For the turning end of a DN16 CF vacuum connector, design the piece that carries the knife edge inside a loose bolt ring. With the ring's front face as datum, the ring offers a pocket of 21.4 mm diameter whose floor lies 5 mm deep and has an 18.2 mm bore; the ring must still turn freely before it is bolted up. The knife tip must lie at 18.3 mm diameter and 0.65 mm deep, with a 20° outer flank, to bite a copper gasket. A tube of 17.98 mm outside and 16 mm bore comes through the ring from behind and ends 3.3 mm deep; it is joined gas-tight when the ring is already on, so only the front is accessible. The ring's floor presses on the piece with 14 kN, bakes reach 400 °C, and 1,000 are made a year.

The ring sets the outside: 21.3 mm in a 21.4 mm pocket leaves at least 0.1 mm for turning. I make the piece from 304L bar, because a knife edge needs dense metal and the joint is a weld. Both knife flanks are cut last, in one chucking.

The back face is flat and sits on the pocket floor, so the height from there to the tip, 4.35 mm, sets the knife's depth. Its edges are broken by only 0.1 mm to save contact area: between 18.2 and 21.1 mm there are 89.5 mm², and 14 kN gives 156 MPa. That is just under the cold yield of 304L; after a bake the seat may bed in.

The tube enters an 18 mm socket 1.7 mm deep. The throat in front is 17 mm, so the rim of the tube's 16 mm bore shows from the front and can be laser-welded there. The piece weighs under 4 g, so it needs a copper chill during welding.

The part in CadQuery (millimetres):

```python
"""Insert. Knife edge of the rotatable flange; z = 0 is the bolt ring's front face."""

from math import radians, tan
import cadquery as cq

RECESS_D = 21.4  # centres the CF16 copper gasket
KNIFE_D = 18.3
KNIFE_DEPTH = 0.65
FLANK_ANGLE = 20  # outer flank, from the face; Ra 0.8 with the lay running round it
STEEP_ANGLE = 20  # inner flank, from the axis
FLOOR_DEPTH = 1.2
THROAT_D = 17
SEAT_D = 18  # counterbore for the tube
SEAT_DEPTH = 3.3
EDGE_BREAK = 0.1
POCKET_DEPTH = 5  # the insert's socket for the tube lies between SEAT_DEPTH and here
INSERT_D = RECESS_D - 0.1  # least play; the ring still turns after the insert is welded


def flank_depth(d):
    """Depth of the knife edge's outer flank at a diameter."""
    return KNIFE_DEPTH + (d - KNIFE_D) / 2 * tan(radians(FLANK_ANGLE))


def knife_and_bore(back):
    """Half section (r, z) from the knife's tip through the throat and the tube's seat to the back face."""
    foot = KNIFE_D / 2 - (FLOOR_DEPTH - KNIFE_DEPTH) * tan(radians(STEEP_ANGLE))
    return [(KNIFE_D / 2, KNIFE_DEPTH), (foot, FLOOR_DEPTH), (THROAT_D / 2, FLOOR_DEPTH),
            (THROAT_D / 2, SEAT_DEPTH), (SEAT_D / 2, SEAT_DEPTH),
            (SEAT_D / 2, back - EDGE_BREAK), (SEAT_D / 2 + EDGE_BREAK, back)]


result = (
    cq.Workplane("XZ")
    .polyline([(INSERT_D / 2, POCKET_DEPTH), (INSERT_D / 2, flank_depth(INSERT_D)),
               *knife_and_bore(POCKET_DEPTH)])
    .close()
    .revolve(360, (0, 0, 0), (0, 1, 0))
    .faces(">Z")
    .edges(cq.selectors.RadiusNthSelector(-1))
    .chamfer(EDGE_BREAK)
)
```
